Inside the robot's column, under the shoulder motor, the cables from below end in plugs. We need something to hold their sockets so that the motor can be unplugged.

Datum is the column's axis and the underside of a clamp block fixed there. The block's end face is 27 mm from the axis, 22 wide and 10 high, with two M3 threads at ±7, 5 mm up. The column's bore is 84.

To be held, all facing down: a 15-way D-sub (opening 26.5 × 10, M3 ears 33.3 apart, flange 39 × 12.5, 11 deep behind; its plug is 15 wide), and a four-way snap-in motor socket (opening 7.2 × 8, latches that grip 2 mm, 10 deep). Keep the motor's lead apart from the signals. A 4 mm vacuum tube runs on the axis, in a bush for a 6 mm hole. Leave 25 mm between socket backs and clamp for the leads' bends.

The load is a hand pushing plugs. 150 a year.

An L of 2 mm aluminium sheet does it, laser-cut and folded once. The motor socket snaps into exactly that thickness.

The upright leg is 48 high and screwed to the clamp's end. It puts the shelf's underside 39 mm below the clamp. The D-sub's back takes 13 of that, so 26 remain for the leads.

The shelf is 38 long and reaches 9 mm past the axis. The tube has its 6 mm hole on the axis itself, and the sockets keep away from it. The D-sub's middle lies 16 mm off toward the clamp's end, so its 15 mm plug ends 8.5 mm from the axis. The motor socket stands 14 mm to one side, in an opening of its own.

At 44 wide the bracket has room for the D-sub's 39 mm flange. Its outer corners are at √(29² + 22²) = 36.4 mm, 5.6 clear of the column.

CAD program (CadQuery, mm):

```python
"""Plug bracket. Its origin is the outside corner: the leg along y carries the sockets, the one along z is screwed to the post clamp."""

import cadquery as cq


def both(half, about=0):
    return (about - half, about + half)


CLEAR = {2.5: 2.9, 3: 3.4, 4: 4.5, 5: 5.5, 6: 6.6}
SHEET_T = 2
HOUSING_L = 41.5
CAP_T = 10
CAP_BOTTOM = -HOUSING_L - CAP_T
PHASE_CUT = (7.2, 8)
SHOULDER_Z = 537
CLAMP_SIZE = (54, 22)
CLAMP_T = 10
CLAMP_Z = SHOULDER_Z + CAP_BOTTOM - CLAMP_T
PLUG_BRACKET_W, PLUG_BRACKET_LEGS, PLUG_BRACKET_HOLES = 44, (38, 48), 7
PLUG_BRACKET_AXIS, TUBE_WAY = CLAMP_SIZE[0] / 2 + SHEET_T, 6  # the vacuum tube passes it in a bush, on the column's axis
COLUMN_PHASES = (-14, PLUG_BRACKET_AXIS)  # the motor has a socket of its own, apart from the signals
COLUMN_PLUG_X = 13
COLUMN_PLUG_EARS = 16.65
COLUMN_PLUG_CUT = (10, 26.5)
PLUG_BRACKET_Z = CLAMP_Z + CLAMP_T - 1 - PLUG_BRACKET_LEGS[1]
BEND_R = 2


def block(size, height, at, corner):
    return cq.Workplane("XY").center(*at).rect(*size).extrude(height).edges("|Z").fillet(corner)


def channel(width, shelf, leg, length):
    """Sheet bent to an angle; its section is in (y, z), and it runs along x, to both sides."""
    outer = BEND_R + width
    return (
        cq.Workplane("YZ")
        .moveTo(0, leg)
        .lineTo(0, outer)
        .tangentArcPoint((outer, 0), relative=False)
        .lineTo(shelf, 0)
        .lineTo(shelf, width)
        .lineTo(outer, width)
        .tangentArcPoint((width, outer), relative=False)
        .lineTo(width, leg)
        .close()
        .extrude(length / 2, both=True)
    )


shelf, leg = PLUG_BRACKET_LEGS
ear_holes = (
    cq.Workplane("XY")
    .pushPoints([(x, COLUMN_PLUG_X) for x in both(COLUMN_PLUG_EARS)])
    .circle(CLEAR[3] / 2)
    .extrude(SHEET_T)
)
tube_hole = cq.Workplane("XY").center(0, PLUG_BRACKET_AXIS).circle(TUBE_WAY / 2).extrude(SHEET_T)
clamp_holes = (
    cq.Workplane("XZ")
    .pushPoints([(x, CLAMP_Z + CLAMP_T / 2 - PLUG_BRACKET_Z) for x in both(PLUG_BRACKET_HOLES)])
    .circle(CLEAR[3] / 2)
    .extrude(-SHEET_T)
)

result = (
    channel(SHEET_T, shelf, leg, PLUG_BRACKET_W)
    .cut(block(COLUMN_PLUG_CUT[::-1], SHEET_T, (0, COLUMN_PLUG_X), 2.5))
    .cut(ear_holes)
    .cut(block(PHASE_CUT, SHEET_T, COLUMN_PHASES, 0.3))
    .cut(tube_hole)
    .cut(clamp_holes)
)
```
